This part joins a leg tube to the flat arm that swings it, on a walking exoskeleton. All sizes count from the tube's axis.

- Tube: aluminium, turned to 34 mm over its last 28 mm. A 4 mm cross hole, 10 mm from its end, faces away from the arm and sets its angle.
- Arm: plate 14 mm thick and 66 wide, its near face 7 mm below the axis. An opening 40.2 wide lies under the tube.
- A cover's two bosses stand on this part, 24 mm either side of the axis at mid-length and 8 mm above it. Their 2.9 mm screws come up from the arm.
- The cover leaves 26 mm above the axis and 29.5 to either side.
- Loads: 70 N m in the arm's plane, 880 N along the tube. No play, no twist.
- The tube must come out for service. 400 a year.

A slit clamp holds the tube without play and lets it go again. It is milled from 7075 and is 28 mm long, as the tube's seat is.

The body is 40 mm square with rounded corners, which leaves 3 mm of wall round the 34 mm bore. It sinks into the arm's opening with 0.1 mm at each side, so it can hardly shift if the screws slip. Two wings, 58 across, reach from 7 below the axis to 8 above and carry the cover's bosses.

Four M4 screws go through the wings into the arm. Only one wing is slit, by 1.6 mm, so its two screws close the bore while the other wing stays solid. At 3.9 kN each they grip the tube with about 2 x 0.15 x 7.8 = 2.3 kN against 880 N. On the arm 3.9 kN is too little. The screws stand 25.6 mm from the middle, so 70 N m and 880 N together ask up to 70 / (4 x 0.0256) + 880 / 4 = 900 N of friction at each, and 0.15 x 3900 gives 590 N: at full load the part slips and rocks in its opening, which is play. All four screws must be of class 12.9 and tightened to 6.7 kN, which gives 1000 N at each. A 4 mm dowel through the top sets the tube's angle. Both ends of the bore have a 0.5 mm lead-in.

The model, in OpenSCAD:

```openscad
// Arm socket.

$fn = 96;

TUBE_Z = 21;
CLEAR_2_9 = 3.2;
CLEAR_4 = 4.5;
LEAD_IN = 0.5;
PRESS = 0.02;  // a hole for a dowel is reamed PRESS under size
ARM_T = 14;
SMALL_BOSS_X = 24;
SOCKET_L = 28;
SOCKET_SCREW_SPAN = 15;
SLIT = 1.6;
TUBE_DOWEL_D = 4;
TUBE_DOWEL_AT = 10;

bore = 34;
belly = 40;
screws = 24.5;
under = TUBE_Z - ARM_T;
over = 8;
half = screws + 4.5;

eps = 0.01;

module rounded_square(size, r) {
    offset(r = r) square(size - 2 * r, center = true);
}

module holes(points, d, z0, z1) {
    for (p = points)
        translate([p[0], p[1], z0]) cylinder(d = d, h = z1 - z0);
}

// The bore along Y, with a 90 degree lead-in at each end.
module tube_bore() {
    r = (bore + 0.02) / 2;
    end = SOCKET_L / 2;
    rotate([90, 0, 0])
        rotate_extrude()
            polygon([
                [0, -end - eps],
                [r + LEAD_IN + eps, -end - eps],
                [r, -end + LEAD_IN],
                [r, end - LEAD_IN],
                [r + LEAD_IN + eps, end + eps],
                [0, end + eps]
            ]);
}

// A slit clamp, bored along Y. The screws of the slit wing draw it shut.
module tube_socket(dowel_y) {
    difference() {
        rotate([90, 0, 0])
            linear_extrude(SOCKET_L, center = true) {
                rounded_square(belly, belly / 2 - 10);
                translate([-half, -under]) square([2 * half, under + over]);
            }
        tube_bore();
        translate([1, -SOCKET_L / 2 - eps, -SLIT / 2])
            cube([half, SOCKET_L + 2 * eps, SLIT]);
        holes([for (i = [-1, 1], j = [-1, 1]) [i * screws, j * SOCKET_SCREW_SPAN / 2]],
              CLEAR_4, -under - eps, over + eps);
        holes([[0, dowel_y]], TUBE_DOWEL_D - PRESS, 0, belly);
    }
}

difference() {
    tube_socket(SOCKET_L / 2 - TUBE_DOWEL_AT);
    holes([for (k = [-1, 1]) [k * SMALL_BOSS_X, 0]], CLEAR_2_9, -under - eps, over + eps);
}
```
